This part closes a regulator's valve chamber from below, guides the poppet and carries the filter. Heights are from the valve column's lower end.

- Column: M22×1 thread, +4.2 to +10; below it a 24.4 mm bore, 3 mm deep, for a 21.7×1.5 O-ring against unfiltered air.
- Poppet: 14.2 mm piston, end at −11.3, stroke 3 mm down. Its 1.5 mm O-ring sits on 11.9 mm and needs a closed cup.
- Return spring: 7.6 mm across, lower end at −15, 35 N.
- Vane ring: bears upward at −9.5, between 24.2 and 27.7 mm diameter.
- Filter tube: 24 mm bore, below −12.2, clamped by an M8 stud on the axis, tip at −19.4.

Filtered air must pass up to the valve, whose own opening is 116 mm². At worst 20 bar surrounds an empty cup and pushes it up with 0.33 kN. Oily air, 0 to 80 °C; 8,000 a year.

Four jobs meet on one axis here: a threaded closure, a balance cup, a spring seat and an anchor for the filter. One acetal moulding does them all, threads included, and gives the piston's O-ring a smooth bore.

An outer sleeve screws into the column, and its skirt ends at −9.5 to back the vane ring. The cup hangs inside on three ribs, each 2 mm thick. Air climbs between cup and skirt, then turns in over the cup's rim through a 3 mm gap. That gap gives about 150 mm², more than the valve's 116.

The ribs meet the skirt over 7.5 mm of height, so the 0.33 kN gives 330/(3 × 2 × 7.5) = 7 MPa in shear. They also take a pronged key for tightening.

The cup's bore is about 14.5 mm where the O-ring runs, which squeezes it 13%. The floor at −15 clears the open piston by 0.7 mm. Below it, a boss 12.6 mm across holds 18.5 mm of M8 thread.

The part in FreeCAD (millimetres):

```python
"""Valve retainer. A threaded sleeve; three ribs carry the poppet's balance cup and the thread for the filter's stud, and take a pronged key."""

import math

import FreeCAD as App
import Part
from FreeCAD import Vector

SLEEVE_END = -9.5
UP = Vector(0, 0, 1)
DOWN = Vector(0, 0, -1)


def turned(profile):
    """Revolves a profile of (radius, height)."""
    points = [Vector(r, 0, z) for r, z in profile]
    section = Part.Face(Part.makePolygon(points + points[:1]))
    return section.revolve(Vector(0, 0, 0), UP, 360)


def solid(profile):
    """A profile closed along its axis."""
    return [(0, profile[0][1]), *profile, (0, profile[-1][1])]


def pad(at, way, w, h, length, draft=1):
    """A rectangular boss or pocket that narrows along its way."""

    def outline(centre, inset):
        x, y = w / 2 - inset, h / 2 - inset
        corners = [(-x, -y), (x, -y), (x, y), (-x, y), (-x, -y)]
        return Part.makePolygon([centre + Vector(a, b, 0) for a, b in corners])

    inset = length * math.tan(math.radians(draft))
    return Part.makeLoft([outline(at, 0), outline(at + way * length, inset)], True, True)


def around(feature, count, start=0):
    return [feature.rotated(Vector(0, 0, 0), UP, start + 360 * k / count) for k in range(count)]


RETAINER_TOP = 8

RETAINER_NECK, RETAINER_END = [(9.15, RETAINER_TOP), (9, -2), (8.8, -5)], -35.5

ribs = around(pad(Vector(9.7, 0, -1), DOWN, 4.4, 2, 14.5, 0.6), 3, start=90)
sleeve = turned([(9, RETAINER_TOP), (10.5, RETAINER_TOP), (11, RETAINER_TOP - 0.5), (11, 0), (13.8, 0), (13.7, SLEEVE_END), (11.6, SLEEVE_END), (11.5, -2), (9, -2)])
retainer = sleeve.multiFuse(ribs).removeSplitter()
retainer = retainer.cut(turned(solid(RETAINER_NECK)))
retainer = retainer.fuse(turned(solid([(8.8, -5), (8.65, -17), (6.3, -17), (6.1, RETAINER_END)]))).removeSplitter()
retainer = retainer.cut(turned(solid([(7.7, -5), (7.28, -6), (7.2, -15)])))
retainer = retainer.cut(Part.makeCylinder(4, -17 - RETAINER_END, Vector(0, 0, RETAINER_END)))  # M8

result = retainer.removeSplitter()
Part.show(result)
```
